A robot's wire feeder needs a common floor that ties it to a support on the arm. On the plane of the support's top, which spans x -62 to 118 and y -58 to 70, there are four M6 screws at x -38 and 104, y -5 and 45; above the part stands an insulating block from x -150 to 118 and y -16 to 66. Two M8 screws at x -134 and -106, y 7, with nuts on top in pockets of the insulating block, hold a conduit arm underneath that may be pulled down with 50 N at x -402, a gas valve on top has M4 screws at x 131 and 165, y 30, and three cable clamps, each with two M4 screws 26 mm apart, are centred at (112, -38) turned by 110 degrees, (-126, -49) and (30, -49); 1,500 a year, light, as it rides on the elbow.

All neighbours bolt to two parallel faces, so this is a flat plate, laser cut from 5052 aluminium, then drilled, tapped and painted.

It runs from x -150 to 170 and y -58 to 70. That carries the whole insulating block, reaches the valve's outer screw and matches the support's width. Corners are rounded to 6 mm.

At the back it overhangs the support by 88 mm with the conduit arm below. The pull gives 50 × 340 = 17,000 N mm at the support's edge. With 8 mm thickness the section is 128 × 8² / 6 = 1,365 mm³, so the stress is 12 MPa and the plate stays stiff. The same 8 mm gives the eight M4 threads two diameters of depth. The clamps' screws grip 6 mm of it and the valve's 7 mm, at least one and a half diameters, so valve and clamps need no nuts.

Screws for the support pass through 6.6 mm holes and those for the conduit arm through 9 mm holes. It weighs 320 × 128 × 8 mm³ × 2.68 g/cm³ = 0.88 kg.

The part in OpenSCAD (millimetres):

```openscad
// Feeder plate.

$fn = 96;

CLEARANCE_6 = 6.6;  // ISO 273
CLEARANCE_8 = 9;
FEEDER_PLATE = [-150, 170, -58, 70];  // x0, x1, y0, y1
FEEDER_PLATE_T = 8;
CORNER_R = 6;
BOOM_Y = [-8, 22];
VALVE_AT = [148, 30];
FEEDER_CLAMP_AT = [112, -38, 110];  // x, y, angle
FEEDER_WIRE_CLAMP_AT = [-126, -49, 0];
VALVE_CLAMP_AT = [30, -49, 0];
VALVE_SCREW_D = 4;
CLAMP_SCREW_D = 4;
eps = 0.2;

// The outline of a rounded rectangle.
module rounded_rectangle(x0, x1, y0, y1, r) {
    translate([x0 + r, y0 + r])
        offset(r = r)
            square([x1 - x0 - 2 * r, y1 - y0 - 2 * r]);
}

module hole(d) {
    translate([0, 0, -eps])
        cylinder(d = d, h = FEEDER_PLATE_T + 2 * eps);
}

difference() {
    linear_extrude(FEEDER_PLATE_T)
        rounded_rectangle(FEEDER_PLATE[0], FEEDER_PLATE[1], FEEDER_PLATE[2], FEEDER_PLATE[3], CORNER_R);

    // Feeder plate screws
    for (x = [-38, 104], y = [-5, 45])
        translate([x, y, 0])
            hole(CLEARANCE_6);

    // Boom screws
    for (x = [-134, -106])
        translate([x, (BOOM_Y[0] + BOOM_Y[1]) / 2, 0])
            hole(CLEARANCE_8);

    // Valve screws
    for (x = [-17, 17])
        translate([VALVE_AT[0] + x, VALVE_AT[1], 0])
            hole(VALVE_SCREW_D);

    // Feeder clamp screws
    for (p = [FEEDER_CLAMP_AT, FEEDER_WIRE_CLAMP_AT, VALVE_CLAMP_AT], s = [-1, 1])
        translate([p[0], p[1], 0])
            rotate([0, 0, p[2]])
                translate([s * 13, 0, 0])
                    hole(CLAMP_SCREW_D);
}
```
